A harness carriage is locked at the chosen height by a spring plunger, whose pin enters a row of holes in a fixed steel strip. The plunger needs a holder on the carriage.
- Carriage plate: aluminium, 20 mm thick. The pin's axis is parallel to it and 22 mm from its rear face. Screws can come through from the front.
- Strip: 6 mm thick, on edge beside the carriage, with 8.3 mm holes every 25 mm.
- Plunger: M16 × 1.5 thread, 26 mm long. Its 8 mm pin comes 8 mm out of the thread's end, and is flush when pulled.
- The pulled pin must clear the strip; the released one must pass right through it.
- With the balancer out of action, the pin holds 45 kg of patient and 32 kg of harness along the slide.

The pin's 8 mm of travel sets the gap. With the holder's face 0.5 mm from the strip, the released pin crosses the gap and the 6 mm of steel and stands 1.5 mm out behind. The pulled pin is flush and clears by 0.5 mm.

For that the plunger's end has to lie in the holder's face, so the block is 26 mm thick, as long as the thread. All 26 mm are engaged, which steadies a pin that is loaded from the side.

The load is 77 kg, or about 760 N, acting 22 mm above the foot. I make the foot 50 mm long in the slide's direction, with two M8 threads 32 mm apart. The far screw then takes only 760 × 22 / 41, or about 410 N. Aluminium is ample, and it keeps weight off the carriage.

The block is a plain 50 × 37 × 26 mm, milled square. The M8 holes pass the plunger's thread with 4 mm between.

The part in CadQuery (millimetres):

```python
"""Lock block."""

import cadquery as cq

PLUNGER_THREAD = 26
LEVER_BACK = 265
CROSS_BAR = (20, 40)
HOLDER_H = 35
GUIDE_Y = LEVER_BACK - CROSS_BAR[0] / 2 - HOLDER_H
BUSH_H = 30
LOCK_Y = 212
LOCK_SCREW_PITCH = 32
SIDES = (1, -1)
THREAD_PITCH = {3: 0.5, 4: 0.7, 5: 0.8, 6: 1, 8: 1.25, 10: 1.5, 12: 1.75, 16: 2}
TAP_DRILL = {3: 2.5, 4: 3.3, 5: 4.2, 6: 5, 8: 6.8, 10: 8.5, 12: 10.2, 16: 14}


def tap_blind(body, d, depth, plane, places):
    return (
        body.copyWorkplane(plane)
        .pushPoints(places)
        .hole(d, depth)
        .copyWorkplane(plane)
        .pushPoints(places)
        .hole(TAP_DRILL[d], depth + 3 * THREAD_PITCH[d])
    )


foot, half = GUIDE_Y - BUSH_H - LOCK_Y, LOCK_SCREW_PITCH / 2 + 9
holder = (
    cq.Workplane("XY", origin=(0, foot, 0))
    .box(2 * half, 15 - foot, PLUNGER_THREAD, centered=(True, False, False))
    .copyWorkplane(cq.Workplane("XY", origin=(0, 0, PLUNGER_THREAD)))
    .hole(16)  # M16 x 1.5
)
holder = tap_blind(
    holder,
    8,
    17,
    cq.Workplane("XZ", origin=(0, foot, PLUNGER_THREAD / 2)),
    [(s * LOCK_SCREW_PITCH / 2, 0) for s in SIDES],
)

result = holder
```
